Fixed axle for two gears that turn independently in a small servo gearbox. Heights are from the floor of its hole in the deck, z = 0.

- Foot: bronze bush, bore 3.5, from z = 0.7 to 4.8.
- First gear: bore 3.5, z = 4.8 to 8.5, 3,200 rpm.
- Shim, then second gear: bore 3.5, z = 8.7 to 15.6, 235 rpm.
- Top: steel bush in the removable cover, bore 2.5, starting at z = 15.7; its hole ends at 19.6.
- Side load: 1,460 N at stall, spread along the second gear's bore.
- With the cover off, the pin must come out by hand; with it on, the pin must stay down.
- Grease throughout. 1,500 needed a year.

This is a short beam with 1,460 N spread along its upper half. With free supports at the lower bush's mouth and in the cover, the moment is about 2,740 N mm. On a 3.47 mm body that is 670 MPa, so I use 100Cr6, turned at both ends, hardened and ground. The hard surface also suits the gears that run on it.

The body is one diameter from the foot up, 0.03 under the bores. With no step or press at the foot, it slips out by hand.

At the top a cone from z = 15.1 to 15.6 leads the gears on. Above it, an end 2.47 thick runs to 17.1 and enters the cover's bush. The bush face stands just over the cone and is too small for the body, so the closed cover keeps the pin down. The end carries about 930 N, or some 340 MPa on 1.1 mm of clean contact.

The part in OpenSCAD (millimetres):

```openscad
// Centre pin. It is drawn out by hand to free gear 1; in the closed servo the cover's bush stands over its cone.

$fn = 96;

BREAK = 0.2;
LEAD_IN = 0.3;
RUN = 0.03;
SHIM_T = 0.2;
GEAR_1_Z = 38.8;
PINION_1_H = 3.7;
PINION_3_Z = GEAR_1_Z + PINION_1_H + SHIM_T;
PINION_3_H = 6.9;
CENTRE_BORE = 3.5;  // the second gear bends the pin with 1460 N at stall, which is 670 MPa
PIN_TOP_Z = 51.1;
CENTRE_END_D = 2.5;
FLANGE_T = 0.4;
DRILL_PAST = 0.7;
DECK_BUSH_L = 3.7;
PIN_BOSS_Z = GEAR_1_Z - FLANGE_T;
PIN_FLOOR_Z = PIN_BOSS_Z - DECK_BUSH_L - DRILL_PAST;

// Half the section of a round piece, from [diameter, z] corners.
module half_section(corners) {
    polygon([for (c = corners) [c[0] / 2, c[1]]]);
}

// Corners of a pin's upper end: a cone leads the gears on, and the end enters a bush of the top cover.
function pin_head(bore, end_d, gear_top, top) =
    let (body = bore - RUN, end = end_d - RUN)
    [
        [body, gear_top - (body - end) / 2],
        [end, gear_top],
        [end, top - BREAK],
        [end - 2 * BREAK, top]
    ];

CENTRE_PIN_HEAD = pin_head(CENTRE_BORE, CENTRE_END_D, PINION_3_Z + PINION_3_H - PIN_FLOOR_Z, PIN_TOP_Z - PIN_FLOOR_Z);

module pin() {
    body = CENTRE_BORE - RUN;
    rotate_extrude()
        half_section(concat(
            [[0, 0], [body - 2 * LEAD_IN, 0], [body, LEAD_IN]],
            CENTRE_PIN_HEAD,
            [[0, PIN_TOP_Z - PIN_FLOOR_Z]]
        ));
}

pin();
```
